- Sealing ring of a pressure regulator for dry nitrogen, argon or helium. A poppet shuts it from below. 1,200 a year.
- Datum: the top of a metal bead in the body, 11 mm inside and 12 mm outside, in a pocket 17 mm across. The ring must seal on this bead.
- A sleeve with a 6.5 mm bore holds the ring down. Its end stops 2.8 mm above the datum.
- The poppet's cone slopes 30° from flat. When shut, it is 6.8 mm across at 0.2 mm below the datum. Its neck is 4 mm, and its 5.8 mm collar must pass up through the ring.
- The poppet opens by 0.4 mm and must pass 700 standard l/min of nitrogen from a 15 bar supply.
- Usual closing force is about 175 N. Trapped outlet gas can raise it to 0.8 kN; a metal stop catches the poppet 0.2 mm further up.
- The gas must stay free of particles and vapour, and the line is evacuated between fills.

The ring has to seal twice, on the bead and on the poppet, without rubber. PCTFE is soft enough to take the print of both and gives off little vapour. It is turned from rod, with bore and sealing cone cut in one chucking so that they share an axis.

The ring is 3 mm thick in a 2.8 mm gap, so the bead bites 0.2 mm into its underside.

The 6 mm bore lets the 5.8 mm collar through. At 0.4 mm lift the opening, narrowest at the bore's edge, is π × 5.8 × 0.4 × cos 30° = 6.3 mm², good for about 840 l/min. A wider bore would let the supply push harder on the poppet and disturb the set pressure.

The lower edge carries a 30° cone, 0.4 mm wide in plan, to match the poppet. At 175 N it sees 175 / 8 mm² = 22 MPa. Trapped gas would overload this band, which then beds in, but by no more than the stop's 0.2 mm.

The model, in CadQuery:

```python
"""Regulator seat. Drawn free: the body's bead bites into its underside.
That underside lies on z = 0, which is 0.2 mm below the datum once the ring is fitted."""

import math
import cadquery as cq

SEAT_D = 17
SEAT_H = 3
SEAT_BORE, SEAT_BAND, CONE_SLOPE = 6, 0.4, 30


def half_section(*corners):
    """Half section of a round piece, from (diameter, height) corners."""
    return cq.Workplane("XZ").polyline([(d / 2, z) for d, z in corners]).close()


def on_cone(d):
    """Where the poppet's cone has diameter d, above the seat's underside."""
    return d, (SEAT_BORE / 2 + SEAT_BAND - d / 2) * math.tan(math.radians(CONE_SLOPE))


outside = SEAT_D - 0.06
seat = half_section(
    on_cone(SEAT_BORE),
    on_cone(SEAT_BORE + 2 * SEAT_BAND),
    (outside, 0),
    (outside, SEAT_H),
    (SEAT_BORE, SEAT_H),
).revolve(360, (0, 0, 0), (0, 1, 0))

result = seat
```
